The end turns of a stepper motor's eight coils need something to bend over and lean on, at both ends of the stator: 10,000 pieces a year, one shape for both ends.

Take the stack's end face and the motor's axis as datums. Eight poles, 11 mm wide, stand at 45 degrees. Slot liners, 0.5 mm thick, line both flanks of each pole and the slots' backs, which are flat at 48.2 mm; they stand 2.2 mm out of the stack. Each coil runs from 36.7 to 47.7 mm and builds up 6.7 mm thick, pulled tight by a 3 mm needle that passes between neighbouring coils.

The aluminium bell outside leaves an octagon 51 mm to its flats and 13 mm of height. Its hub reaches out to 33.4 mm. At the rear, lacing tape 2 mm wide must pass under a coil's end turns, and four joint sleeves, 4.6 mm across, must slide down inside the part into the slots' back corners. There the rubber lead outlet also hooks in to 48.9 mm from the axis, from 8.2 mm above the stack. The coils reach class B temperatures and carry up to 310 V DC.

This is thin-walled, detailed and electrical, so it is injection-moulded, in flame-retardant PA6 with 30% glass, which stiffens the thin cheeks against the wire's tension.

A foot 2.2 mm high sits between the liners' ends, and nothing enters a slot, where it would take room from the copper. On it, a cover 12 mm wide and 0.9 mm thick caps each pole and the liners beside it. Its edges are rounded to 0.8 mm for the wire.

Each cheek is 1.5 mm thick and as wide and high as the finished coil: 25.4 mm, and 9.8 mm above the stack. It keeps the turns off the bore and still leaves 3.8 mm to the next cheek for the needle. An octagonal rim, 1.7 mm thick and 7.8 mm high, keeps the turns off the bell and joins the eight poles in one piece. Hollows of 7 x 1.6 mm under the poles pass the lacing. The mould parts at the top of the foot.

The part in CadQuery (millimetres):

```python
"""End form. z = 0 lies on the stack. Its foot fits between the liners' ends; nothing of it enters a slot."""

from math import cos, radians
import cadquery as cq

POLES = 8
SECTOR = 360 / POLES
POLE_W, YOKE = 11, 48.2  # YOKE: from the axis to the slots' backs
SHOE_ROOT = 36.2
LINER_T, FOOT_H = 0.5, 2.2  # together over 2.5 mm of creepage from coil to iron
FORM_WALL, FORM_RIM_H, FORM_DRAFT, FORM_PLAY = 1.7, 7.8, 1, 0.03
COVER_W, COVER_T, COVER_R = POLE_W + 2 * LINER_T, 0.9, 0.8  # caps the pole's foot and the liners' ends
EYE_W, EYE_H = 7, 1.6  # hollows each pole's foot, and passes the lacing
COIL_IN, COIL_OUT = SHOE_ROOT + LINER_T, YOKE - LINER_T
COIL_BUILD = 6.7
COIL_SIDE = COVER_W / 2 + COIL_BUILD  # from the pole's centre
COIL_TOP = FOOT_H + COVER_T + COIL_BUILD  # above the stack's face
CHEEK_T = 1.5  # the cheek is as wide and as high as the coil
CHEEK_IN = COIL_IN - CHEEK_T
SLEEVE_D = 4.6


def octagon(flat, radius):
    corner = flat / cos(radians(SECTOR / 2))
    return cq.Sketch().regularPolygon(corner, POLES, SECTOR / 2).vertices().fillet(radius)


parting, rim_h = cq.Workplane("XY", origin=(0, 0, FOOT_H)), FORM_RIM_H - FOOT_H
outside = octagon(COIL_OUT + FORM_WALL, SLEEVE_D / 2 + FORM_WALL)
reach = COIL_OUT + FORM_WALL / 2 - CHEEK_IN

# Rim, which keeps the end turns off the bell, and its foot behind the liners
rim = parting.placeSketch(outside).extrude(rim_h, combine=False, taper=FORM_DRAFT)
foot = parting.placeSketch(outside).extrude(-FOOT_H, combine=False, taper=FORM_DRAFT)
rim_bore = parting.placeSketch(octagon(COIL_OUT, SLEEVE_D / 2)).extrude(rim_h, combine=False, taper=-FORM_DRAFT)
foot_bore = parting.placeSketch(octagon(YOKE + FORM_PLAY, SLEEVE_D / 2 + LINER_T)).extrude(
    -FOOT_H, combine=False, taper=-FORM_DRAFT
)
form = rim.union(foot).cut(rim_bore).cut(foot_bore)

pole = (
    cq.Workplane("XY", origin=(CHEEK_IN + reach / 2, 0, FOOT_H))
    .rect(reach, POLE_W - 2 * FORM_PLAY)
    .extrude(-FOOT_H, taper=FORM_DRAFT)
)
# Cover, rounded where the wire bends over it
section = cq.Sketch().trapezoid(COVER_W, COVER_T, 90 - FORM_DRAFT).vertices(">Y").fillet(COVER_R)
cover = (
    cq.Workplane("YZ", origin=(CHEEK_IN + CHEEK_T / 2, 0, FOOT_H + COVER_T / 2))
    .placeSketch(section)
    .extrude(reach - CHEEK_T / 2)
)
# Cheek, which keeps the end turns off the bore
cheek = (
    cq.Workplane("XY", origin=(CHEEK_IN + CHEEK_T / 2, 0, FOOT_H))
    .placeSketch(cq.Sketch().rect(CHEEK_T, 2 * COIL_SIDE).vertices().fillet(0.5))
    .extrude(COIL_TOP - FOOT_H, taper=FORM_DRAFT)
)
pole = pole.union(cover).union(cheek)
for k in range(POLES):
    form = form.union(pole.rotate((0, 0, 0), (0, 0, 1), SECTOR * k))

eyes = (
    cq.Workplane("XY")
    .polarArray(CHEEK_IN + reach / 2, 0, 360, POLES)
    .rect(reach + 2 * FORM_WALL, EYE_W)
    .extrude(EYE_H, taper=10)
)
result = form.cut(eyes)
```
